- 400 a year.
- Holds one microplate or reservoir to ANSI/SLAS 1, 127.76 x 85.48 mm, on a robot's deck. Load 5 N.
- Datum: nest centre on the deck's face, x along the plate. The next nest's centre lies 96 mm behind.
- The deck has M4 threads at x ±56, y 0, and 5 mm dowels at x ±56, y 22 that stand 8.5 mm high.
- The plate's underside lies 34 mm above the deck.
- The robot lowers the plate with an error of up to 1 mm. Its fingers are 62 mm wide and hold the short ends; their pins reach to 5 mm above the plate's underside and open outward.
- Wiped with 70% ethanol.

The plate must slide into place from 1 mm off, with nothing in the fingers' way at its ends. Four corners do that. I mill the nest from black acetal, which slides well, stands ethanol and needs no finish.

The block is 145 x 94 mm, which leaves 2 mm to the next nest, and 46 mm high. Its pocket of 128.5 x 86.2 mm leaves about 0.37 mm a side, and a 1.5 mm chamfer catches the 1 mm error. Above the seat I cut away all but the corners. They stand 12 mm high, and the 66 mm gap at each end clears the fingers by 2 mm a side.

From below, a pocket of 100 x 86 mm leaves a 3 mm floor and 4 mm side walls, ample for 5 N. The solid ends take the screws, with the heads 0.5 mm under the seat, and 5.2 mm holes for the dowels, so a nest that is taken off returns to within about 0.2 mm of where it was.

CAD program (OpenSCAD, mm):

```openscad
// Black nest.

$fn = 96;
eps = 0.01;

CLEARANCE = 4.5;  // M4
COUNTERBORE = 8.1;
DOWEL = 5;
DOWEL_HOLE = DOWEL + 0.2;
POCKET = [128.5, 86.2];  // takes the ANSI/SLAS 1 footprint, whose corners may be R1.6
POCKET_RADIUS = 1.6;

SKIN = 1.5;
SEAT = 34;
NEST = [145, 94];
NEST_DOWELS = [[-56, 22], [56, 22]];
NEST_LUG = 12;
NEST_LEAD_IN = 1.5;
STACK_GAP = 33;
NEST_SCREWS = [[-56, 0], [56, 0]];
SCREW_SEAT = SEAT - 4.5;  // where the screw heads bear


// A block with rounded upright edges, whose sides lean out by flare.
module slab(size, radius, limits, flare = 0) {
    translate([0, 0, limits[0]])
        hull()
            for (i = [-1, 1], j = [-1, 1])
                translate([i * (size[0] / 2 - radius), j * (size[1] / 2 - radius), 0])
                    cylinder(r1 = radius, r2 = radius + flare, h = limits[1] - limits[0]);
}

// A box centred on the z axis between the given heights.
module block(size, limits) {
    translate([-size[0] / 2, -size[1] / 2, limits[0]])
        cube([size[0], size[1], limits[1] - limits[0]]);
}

// Clearance holes for the screws, counterbored by sink.
module passage(sink) {
    for (p = NEST_SCREWS) translate(p) {
        translate([0, 0, -SKIN])
            cylinder(d = CLEARANCE, h = SCREW_SEAT + SKIN + eps);
        translate([0, 0, SCREW_SEAT])
            cylinder(d = COUNTERBORE, h = sink);
    }
}

// Leaves four corners with lead-ins standing round a seat.
module corner_lugs(pocket, seat_height, top) {
    slab(pocket, POCKET_RADIUS, [seat_height, top + eps]);
    slab(pocket, POCKET_RADIUS, [top - NEST_LEAD_IN, top + eps], NEST_LEAD_IN + eps);
    block([100, NEST[1] + 2], [seat_height, top + 1]);
    block([NEST[0] + 2, 2 * STACK_GAP], [seat_height, top + 1]);  // the fingers pass
}


difference() {
    slab(NEST, 4, [0, SEAT + NEST_LUG]);
    corner_lugs(POCKET, SEAT, SEAT + NEST_LUG);
    slab([100, NEST[1] - 8], 7, [-1, SEAT - 3]);
    passage(10);
    for (p = NEST_DOWELS)
        translate([p[0], p[1], -1])
            cylinder(d = DOWEL_HOLE, h = SEAT + 2);
}
```
